Please design the base plate of a small two-wheeled maze robot, 1,000 a year, for indoor use. It carries both motors, three skids and the pillars of an upper board.

Datum: midway between the wheels, x sideways, y rearwards, in mm.
- Pillars, M3: (±24, -49), (±32.8, -34.7), (±27.2, 23.9).
- Skids, M3: (0, -55), (±12.4, 30.5). They reach 9.1 below the plate's underside and, with the plate level, must clear a 0.5 floor step. The robot leans on the front skid or the rear pair, whose domed ends ride over the step.
- Motor brackets: M2 screws at (±19.7, ±9.3), 1.35 pegs at (±19.7, ±12.2).
- Wheels: 32 diameter as moulded, 7 wide, centred at x = ±38.4. Stretched on its rim the tyre is 0.5 larger across, which puts the axle 16.25 above the floor.

The motors lie on the plate's top face, 11.25 above the floor. Nothing may reach more than 74 from the datum, or the robot cannot turn in its maze. Allow a 10 N upward knock on the front skid.

Floor clearance sets the thickness. With the top at 11.25 mm and 9.1 mm of skid below, a 1.2 mm plate leaves 0.95 mm when level. A 1.6 mm plate would leave 0.55 mm, and the usual 10% on board thickness could take 0.16 mm of that: 0.39 mm, less than a 0.5 mm step. On two wheels the robot always leans on its front or rear skids, and these don't clear the step but ride up it on their domes. As the level gap is more than the step, that can't lift the wheels off the floor.

I choose FR4, drilled and routed by a circuit board supplier: stiff, flat and free of tooling. Inside corners get the cutter's 0.5 mm radius.

The outline is 98 × 82 mm. Its farthest corner is 67 mm from the datum, inside the 74 allowed. The wheel arches stop at x = ±32, 2.9 mm inboard of the wheels.

M3 holes are 3.2 mm, M2 holes 2.2 and peg holes 1.5. The front skid sits in a bridge with 4.4 mm of material beside its hole. Carrying 5 N × 24 mm alone, it would see 114 MPa, well below FR4's roughly 350.

There are also two strap slots, a long central slot, and slits and openings along the edges.

CAD program (CadQuery, mm):

```python
"""Lower plate."""

import cadquery as cq

BOARD_T = 1.2
ROUTER_R = 0.5
M3_CLEAR, M2_CLEAR = 3.2, 2.2
LENGTH, WIDTH = 98, 82
NOSE, SIDE = -60, WIDTH / 2
TAIL = NOSE + LENGTH
LOWER_EDGE = [
    (2.8, -58.8), (3.8, -57.8), (11.3, -57.8),  # nose
    (18.8, -50.3), (20.8, -50.3), (13.3, -57.8), (15, -57.8), (19.8, -53), (21.8, -53), (17, -57.8),  # nose slits
    (20.5, -57.8), (21.7, -59), (25.3, -59), (26.3, NOSE), (29.8, NOSE), (SIDE, -48.8), (SIDE, -43.5), (39, -41.5),  # bumper
    (31.3, -49.2), (31.3, -46.2), (SIDE, -36.5), (SIDE, -31.8), (36.2, -36.6), (36.2, -33.8), (SIDE, -29),  # side slits
    (SIDE, -17.4), (32, -17.4), (32, 17), (SIDE, 17), (SIDE, 19.4),  # wheel arch
    (29, 20), (29, 21.1), (SIDE, 24.8), (SIDE, 32.6), (37.5, TAIL),  # tail wing
    (33.6, TAIL), (37.2, 31.8), (35.7, 30.3), (31.2, TAIL), (29.3, TAIL), (32.2, 33), (30.8, 31.6), (27.1, TAIL),  # tail slits
    (25, TAIL), (10.5, 34), (2.2, 34), (1.1, 35.1), (1.9, 36.2), (0.9, 37), (0.4, 36.7),  # tail bar and crest
]
TAIL_SLOT = [(21, 29.9), (21.6, 29.3), (26, 29.3), (27.9, 32), (26.4, 33.5), (24.8, 31.9)]
TAIL_LATTICE = [[(13.8, 33.7), (22.7, 33), (21.3, 36)], [(24.2, 32.8), (26.6, 37.3), (22.5, 36.3)]]
SPINE_SLOT = [(1.2, -51.2), (2.7, -52.4), (2.7, 11.8), (0.9, 13.6)]
STRAP_SLOT_AT, STRAP_SLOT = (12.2, 13.6), (4.4, 2)
POSTS = [(side * x, y) for x, y in [(24, -49), (32.8, -34.7), (27.2, 23.9)] for side in (1, -1)]
SKIDS = [(0, -55), (12.4, 30.5), (-12.4, 30.5)]
BRACKET_X = 21.3
LUG_X = -1.6
LUG_Y = 9.3
PEG_Y = 12.2
PEG_HOLE = 1.5
BRACKET_HOLES, PEG_HOLES = [[(side * (BRACKET_X + LUG_X), end * y) for side in (1, -1) for end in (1, -1)] for y in (LUG_Y, PEG_Y)]


def both_sides(half):
    return half + [(-x, y) for x, y in reversed(half)]


def routed(points, hole=False):
    """An anticlockwise outline, with the radius that the router bit leaves in its inside corners."""
    points = [cq.Vector(*p) for p in points]
    corners = zip(points[-1:] + points[:-1], points, points[1:] + points[:1])
    inside = [b for a, b, c in corners if ((b - a).cross(c - b).z > 0) == hole]
    face = cq.Face.makeFromWires(cq.Wire.makePolygon(points, close=True))
    vertices = [v for v in face.Vertices() if any((v.Center() - p).Length < 0.01 for p in inside)]
    return face.fillet2D(ROUTER_R, vertices).outerWire()


openings = [routed(both_sides(slot), hole=True) for slot in (TAIL_SLOT, SPINE_SLOT)]
for opening in TAIL_LATTICE:
    openings.append(routed(opening, hole=True))
    openings.append(routed(both_sides(opening)[len(opening):], hole=True))

result = (
    cq.Workplane("XY")
    .newObject([routed(both_sides(LOWER_EDGE))] + openings)
    .toPending()
    .pushPoints(both_sides([STRAP_SLOT_AT]))
    .slot2D(*STRAP_SLOT)
    .extrude(BOARD_T)
    .pushPoints(POSTS + SKIDS)
    .circle(M3_CLEAR / 2)
    .cutThruAll()
    .pushPoints(BRACKET_HOLES)
    .circle(M2_CLEAR / 2)
    .cutThruAll()
    .pushPoints(PEG_HOLES)
    .circle(PEG_HOLE / 2)
    .cutThruAll()
)
```
